A slip clutch protects each main joint of our robot arm. This ring passes the spring's force to the clutch lining without turning itself.

Datum is the face of the lining, 59 x 48.8 mm, which is bonded to the ring. The housing's bore is 60 mm and its cover lies 10.1 mm from the datum. Against the cover sits a disc spring, 56 x 28.5 mm and 3.2 mm high as fitted, with its outer edge toward the ring. Between them goes a 0.5 mm pack of 45 x 56 shims. Both must stay central. A gear cup of 43.2 mm diameter turns inside.

The spring gives 7440 N, and the lining drags the ring round with up to 24 N m. Two M3 x 8 screws come in through the 2 mm housing wall, opposite each other, 3.2 mm from the datum, in 3.8 mm holes. Greased. 800 a year.

Spring and shims leave 10.1 - 3.7 = 6.4 mm, and that is the ring's thickness. The spring's edge presses at a radius of 28 mm and the lining's middle lies at 27, so the force goes almost straight through and the ring hardly dishes. It spreads to 7440 N over 864 mm², or 8.6 MPa on the lining.

Outside it measures 59.9 mm, to slide in the bore. Inside it is 48 mm, well clear of the cup. A rim 3 mm high with a 56.8 mm bore stands up toward the cover and centres spring and shims; it stops 0.7 mm short of the cover.

Two radial M3 threads take the key screws. At 24 N m each carries 24 / (2 x 0.030) = 400 N. The larger holes in the housing let the ring follow the lining as it wears. It is turned from 7075-T6 tube for the sake of those threads, then anodised.

CAD program (CadQuery, mm):

```python
"""Pressure ring, about z. The datum, where the lining is bonded, lies at z = 5, and the cover is toward +z."""

import cadquery as cq

LEAD_IN = 0.4
SPLINE_D = 60
SPLINE_X = (-0.5, 4.5)
LINING_T = 0.5
SHIM_T = 0.5
JOINT_SPRING_H = 3.2
CASE_X = (-19.5, 15.1)
PRESSURE_X = (SPLINE_X[1] + LINING_T, CASE_X[1] - JOINT_SPRING_H - SHIM_T)
KEY_X, RIM_R, RIM_X = sum(PRESSURE_X) / 2, 28.4, PRESSURE_X[1] + 3  # the rim centres shims and disc spring, with the play of DIN 2093
PRESSURE_RING = [(24, PRESSURE_X[0]), (29.95, PRESSURE_X[0]), (29.95, RIM_X), (RIM_R, RIM_X), (RIM_R, PRESSURE_X[1]), (24, PRESSURE_X[1])]


def make_pressure_ring():
    # a lead-in chamfer on each outside corner, but not in the corner at the foot of the rim
    presser = (
        cq.Workplane("XZ")
        .polyline(PRESSURE_RING)
        .close()
        .revolve(360, (0, 0), (0, 1))
        .edges("%CIRCLE")
        .filter(lambda e: abs(e.radius() - RIM_R) > 0.01 or e.Center().z > RIM_X - 0.01)
        .chamfer(LEAD_IN)
    )
    key_holes = cq.Workplane("YZ", origin=(0, 0, KEY_X)).circle(3 / 2).extrude(SPLINE_D / 2, both=True)
    return presser.cut(key_holes)


result = make_pressure_ring()
```
